Silicone tubes carry brewing water inside a coffee machine. This fitting joins a tube to a thin steel wall, for good and without a leak.

- Used in two places: the flat top of a brew dome, and the side of a round tank of 65 mm radius. Both walls are 1 mm stainless with a 6.2 mm hole.
- Tube: 5 mm bore, 9 mm outside, held by an ear clamp 5 mm wide.
- Flow: 0.5 L/min at up to 96 °C.
- Clear bore at least 3 mm, so that scale doesn't soon block it.
- In contact with drinking water.
- 6,000 a year, two in each machine.

Welding to a stainless wall in drinking water points to 304, and a round part this small is turned from bar in one chucking.

A 6 mm stub, 2 mm long, drops into the 6.2 mm hole and centres the fitting. The 10 mm flange above it sets the depth and gives the weld an edge. On the tank's curve the flange's rim stands off by only 5² / (2 × 65) = 0.2 mm, so the same part fits both walls.

The barb starts at 5.0 mm at its tip to let the tube on, rises to a 6.2 mm ridge, and drops to a 5.5 mm neck. The neck is 8 mm long, so the 5 mm clamp sits wholly behind the ridge.

The bore is 3.5 mm. It leaves 0.75 mm of wall at the tip, and 0.5 L/min passes at 0.9 m/s.

CAD program (CadQuery, mm):

```python
"""Small spigot."""

import cadquery as cq

BARB_L = 14
SPIGOT_H = 2
BREW_BORE = 5
FILL_BORE = 8


def turned(*profile):
    """A round body about z from (radius, height) corners."""
    return cq.Workplane("XZ").polyline(profile).close().revolve(360, (0, 0, 0), (0, 1, 0))


def barb_line(bore):
    """The outside of a barb for a tube of this bore, from its root to its tip."""
    r = bore / 2
    return [(r + 0.25, 0), (r + 0.25, BARB_L - 6), (r + 0.6, BARB_L - 5), (r, BARB_L)]


def spigot_line(bore):
    r = bore / 2
    return [(r + 0.5, -2), (r + 0.5, 0), (r + 2.5, 0), (r + 2.5, SPIGOT_H), *[(x, z + SPIGOT_H) for x, z in barb_line(bore)]]


def waterway(bore):
    return bore - (1.5 if bore < FILL_BORE else 2)


bore = BREW_BORE

result = (
    turned((0, -2), *spigot_line(bore), (0, SPIGOT_H + BARB_L))
    .faces(">Z")
    .workplane(origin=(0, 0, 0))
    .hole(waterway(bore))
)
```
